This gear takes the drive from a small servomotor to a pinion shaft in a robot's wrist. It meshes with a 20-tooth, module 1 pinion at 25 mm centres.

The datum is the stop on the shaft; measure toward the shaft's end. The shaft is 8 mm in diameter and ends at 10.5 mm. A key 2 mm wide and 8 mm long stands 0.8 mm proud. The end has an M3 thread for a screw with a 12 mm washer. The mating teeth run from 1.5 to 12.5 mm.

In two places the stop is a shaft shoulder of 10 mm diameter. In the third it is a bearing whose inner ring ends at 12.5 mm, with the still outer ring beyond. The room round the gear is 34 mm in diameter.

Peak torque is 2.8 N m, speed up to 3,300 rpm, both ways, in grease. 360 a year.

Centres of 25 mm with a 20-tooth pinion leave 30 teeth for this wheel. Its tip diameter is 32 mm, 1 mm clear of the room all round.

The teeth are 10 mm wide, and 9.5 mm of that is in mesh. Peak tooth force is 2.8 / 0.015 = 187 N, which bends the teeth with about 187 / (9.5 × 0.36) = 55 MPa. The 42CrMo4 bar is heat treated, and the hobbed teeth are induction hardened against wear.

A hub 12 mm in diameter and 1 mm long meets the stop. It stays on the bearing's inner ring and keeps the wheel's face off the outer one. The wheel is 11 mm long overall, 0.5 mm more than the shaft, so the washer clamps the wheel and not the shaft's end.

The 8 mm bore is ground after hardening. Its broached keyway is 1 mm deep, which clears the key by 0.2 mm.

CAD program (CadQuery, mm):

```python
"""Spur wheel. The stop on the shaft is at z = -57, and the shaft's end lies toward -z."""

import math
import cadquery as cq

EDGE = 0.3
PRESSURE_ANGLE, BACKLASH = 20, 0.05

MODULE, TEETH = 1, 30
Z0, Z1 = -68, -58
RADIUS = MODULE * TEETH / 2
TIP = MODULE * (TEETH + 2)

TAIL_Z = Z1 + 1
TAIL_D = 8
TAIL_KEY = 2
KEYWAY_DEPTH = 1  # DIN 6885: the depth of the hub's keyway


def tooth_gap():
    """The involute gap between two teeth, centred on +x."""
    involute = lambda a: math.tan(a) - a
    angle = math.radians(PRESSURE_ANGLE)
    base, root, out = RADIUS * math.cos(angle), RADIUS - 1.25 * MODULE, TIP / 2 + 0.2
    half = lambda r: (math.pi * MODULE / 2 + BACKLASH) / (2 * RADIUS) - involute(angle) + involute(math.acos(min(base / r, 1)))
    point = lambda r, side: (r * math.cos(half(r)), side * r * math.sin(half(r)))
    middle = (base + out) / 2
    return (
        cq.Workplane("XY", origin=(0, 0, Z0))
        .moveTo(*point(root, -1))
        .lineTo(*point(base, -1))
        .threePointArc(point(middle, -1), point(out, -1))
        .lineTo(*point(out, 1))
        .threePointArc(point(middle, 1), point(base, 1))
        .lineTo(*point(root, 1))
        .close()
        .extrude(Z1 - Z0)
    )


# blank with its hub and bore
wheel = (
    cq.Workplane("XY", origin=(0, 0, Z0))
    .circle(TIP / 2)
    .extrude(Z1 - Z0)
    .edges("%CIRCLE")
    .chamfer(EDGE)
    .faces(">Z")
    .workplane(origin=(0, 0, Z1))
    .circle(TAIL_D / 2 + 2)
    .extrude(TAIL_Z - Z1)
    .faces(">Z")
    .edges()
    .chamfer(EDGE)
    .faces(">Z")
    .workplane(origin=(0, 0, TAIL_Z))
    .hole(TAIL_D)
    .edges(cq.selectors.RadiusNthSelector(0))
    .chamfer(EDGE)
)

# teeth; one stands on +x
gap = tooth_gap()
for i in range(TEETH):
    wheel = wheel.cut(gap.rotate((0, 0, 0), (0, 0, 1), (i + 0.5) * 360 / TEETH))

# keyway
keyway = cq.Workplane("XY", origin=(0, 0, Z0)).box(
    TAIL_D / 2 + KEYWAY_DEPTH, TAIL_KEY, TAIL_Z - Z0, centered=(False, True, False)
)

result = wheel.cut(keyway)
```
